Each arm of a cargo drone slides onto a stub, and its power plug must meet the stub's socket by itself. This part holds the plug inside the arm.

- The arm is an oval carbon tube, 100 × 54 mm outside with a 3 mm wall. Its section has end radii of 19 mm, joined by flatter arcs. The bore is true to 0.05 mm.
- The plug's axis is parallel to the tube's, 29 mm from its centre along the long axis.
- The plug's shoulder must rest on this part 237 mm in from the tube's inner end. Its 26 mm nose then enters the socket's 26.1 mm bore as the arm slides home.
- The plug has a 32 mm shoulder that rests on this part, and a 26 mm round tail behind it, 12 mm long. Its contacts float inside its shell, so the shell may be held fast.
- It is pushed when the arm goes on and pulled when it comes off.
- No screws may pass through the tube here.
- Low mass matters.
- 80 are needed a year.

The holder must not turn in the tube, so I make it a plug of the same oval with 0.3 mm of room all round for adhesive. The oval can't set the depth, nor centre the plug to the 0.05 mm a side that the socket allows. A gauge with the stub's shape and the socket's bore does both, and stays in until the adhesive has set. That gives a bond right round the rim, 11 mm deep below the chamfer, to take the push and pull without any hole in the carbon. The holder's full 12 mm matches the plug's tail.

A 26.6 mm hole, 29 mm off centre, takes the tail. Its 0.6 mm of play leaves room for adhesive, which holds the plug when the arm is pulled off. When the arm goes on, the 32 mm shoulder bears on the face around the hole.

The rest of the oval carries little. Two pockets of 25 mm diameter, 9 mm deep, lighten it and leave a 3 mm floor. At least 3 mm of wall stays between pockets, hole and rim. One rim has a 1 mm chamfer; there alone the wall beside the hole thins to 2.3 mm.

The oval and the pockets come straight out of the powder in PA12, with no tool to pay for at 80 a year.

That process holds about ±0.3 mm at this size, which can use up all of a 0.15 mm room a side, both at the rim and round the plug's tail. With 0.3 mm a side, about 0.15 mm is left for adhesive at worst. The gauge still centres the plug.

The part in CadQuery (millimetres):

```python
"""Plug holder. Bonded in the arm against a gauge; it carries the plug that meets the stub's socket as the arm slides home.

The plug's shoulder rests on the face z = 0, round the hole at +x. z points into the arm, and the chamfered end goes in first.
"""

import cadquery as cq

edge_break = 0.5
arm_a, arm_b, arm_edge_r, arm_wall = 50, 27, 19, 3  # half-axes, and the radius of the leading and trailing edges
holder_play = 0.3  # a side, for adhesive at the rim and round the plug's tail; printed PA12 can take half of it
way_d = 25
way_pitch = 29
root_nose_d = 26
holder_t = 12


def oval(inside=0):
    """The arm's section of four tangent arcs, or an outline that far inside it."""
    a, b, r = arm_a - inside, arm_b - inside, arm_edge_r - inside
    flank_r = (a ** 2 + b ** 2 - 2 * a * r) / (2 * (b - r))
    x, y = (a - r) * flank_r / (flank_r - r), r * (flank_r - b) / (flank_r - r)
    return (
        cq.Workplane("XY")
        .moveTo(x, -y)
        .threePointArc((a, 0), (x, y))
        .threePointArc((0, b), (-x, y))
        .threePointArc((-a, 0), (-x, -y))
        .threePointArc((0, -b), (x, -y))
        .close()
    )


wire_way = [(way_pitch, 0)]

result = (
    oval(arm_wall + holder_play)
    .extrude(holder_t)
    .faces(">Z")
    .edges()
    .chamfer(2 * edge_break)
    .faces(">Z")
    .workplane(origin=(0, 0, 0))
    .pushPoints(wire_way)
    .hole(root_nose_d + 2 * holder_play)
    .faces(">Z")
    .workplane(origin=(0, 0, 0))
    .pushPoints([(0, 0), (-way_pitch, 0)])
    .hole(way_d, holder_t - 3)
)
```
